A mobile robot's cabinet has a removable shelf for its computers. One rail along each side carries it between two welded posts.

Datum: the posts' inner face, the shelf's underside, and the middle between the posts.
- Posts: 38.1 mm square, centred at ±225 mm along the rail. Each has an M5 thread 17 mm below the datum. Welding can put a thread 0.7 mm out of place.
- Shelf: its edge is 3 mm in from the posts. Two M4 screws come down through it, 19 mm in from the posts and at ±200 mm. Nobody can hold a nut underneath.
- Load: shelf and equipment weigh 4 kg, shared by two rails, with driving shocks of 3 g.
- Cables run from 34 mm below the datum.
- Dry indoor air. 300 a year.

The rail needs one face against the posts and one under the shelf, so it is a plain angle, laser cut from 3 mm 5052 sheet and folded once. This alloy folds over a 4 mm inner radius without cracking.

The upright leg is 29 mm high, which stays above the cables. The shelf leg is 30 mm wide and puts the M4 screws 11 mm from its edge. The length of 488 mm covers both posts fully.

At 3 g one rail carries 4 × 9.81 × 3 / 2 = 59 N. Over 450 mm that bends the angle with about 5 MPa, so thinner sheet would be strong enough; 3 mm gives the pressed nuts a firm seat.

The post holes are 6.6 mm for M5, so each screw can shift 0.8 mm and take up the welding error. The two 5.4 mm holes in the shelf leg take self-clinching M4 nuts, so the shelf is screwed down from above alone.

The part in build123d (millimetres):

```python
"""Shelf rail, in the robot's frame: the posts' inner face is x = 150.95, the shelf's underside is z = 516.96, and the middle between the posts is y = 0."""

import math
from build123d import *

CLEAR = {2: 2.4, 3: 3.4, 4: 4.5, 5: 5.5, 6: 6.6, 8: 9, 10: 11}  # clearance holes, ISO 273
SHEET = 3.04
BEND = 4  # inner radius on the brake
POST = 38.1
POST_AT = (170, 225)
SHELF_Z, SHELF_LIP, SHELF_SCREW_Z = 520, 32, 500
SHELF_L = 2 * POST_AT[1] + POST
SHELF_RAIL_W = 30
SHELF_SCREWS = (132, 200)
CLINCH = (5.4, 0.9, 7.9, 2)  # self-clinching nut M4: shank and body
DOWN = (Align.CENTER, Align.CENTER, Align.MAX)
SIDES = (-1, 1)


def outline(points, plane=Plane.XZ):
    """A closed sketch through the points; a third number rounds that corner."""
    with BuildSketch(plane) as sketch:
        Polygon(*[p[:2] for p in points], align=None)
        for x, y, radius in (p for p in points if len(p) > 2):
            fillet(sketch.vertices().sort_by_distance((x, y, 0))[0], radius)
    return sketch.sketch


def parallel(points, by):
    """The line that runs at a distance to the left of the points, with its corner radii."""
    ways = [(Vector(b[:2]) - Vector(a[:2])).normalized() for a, b in zip(points, points[1:])]
    line = []
    for point, a, b in zip(points, [ways[0], *ways], [*ways, ways[-1]]):
        moved = Vector(point[:2]) + Vector(-a.Y - b.Y, a.X + b.X) * (by / (1 + a.dot(b)))
        line.append((moved.X, moved.Y, *(radius - math.copysign(by, a.cross(b).Z) for radius in point[2:])))
    return line


def strip(points, thickness, plane):
    """The section of a bent sheet that lies to the left of the points."""
    return outline([*points, *parallel(points, thickness)[::-1]], plane)


def drill(d, places, depth=1000):
    """Holes down from each place."""
    with Locations(*places):
        Cylinder(d / 2, depth, align=DOWN, mode=Mode.SUBTRACT)


def folded(points, thickness, width, at=Location()):
    """A strip that is folded along the points in xz, and lies to their left."""
    extrude(at * strip(points, thickness, Plane.XZ), width / 2, both=True)


FOLD = BEND + SHEET  # outer radius


def rail_screws():
    """Those that hold the right rail to its posts."""
    return [Pos(POST_AT[0] - POST / 2 - SHEET, y, SHELF_SCREW_Z) * Rot(0, -90, 0) for y in (-POST_AT[1], POST_AT[1])]


x, top = POST_AT[0] - POST / 2, SHELF_Z - SHEET
with BuildPart() as part:
    folded([(x, SHELF_Z - SHELF_LIP), (x, top, FOLD), (x - SHELF_RAIL_W, top)], SHEET, SHELF_L)
    drill(CLEAR[6], rail_screws(), SHEET)
    drill(CLINCH[0], [Pos(SHELF_SCREWS[0], side * SHELF_SCREWS[1], top) for side in SIDES], SHEET)

result = part.part
```
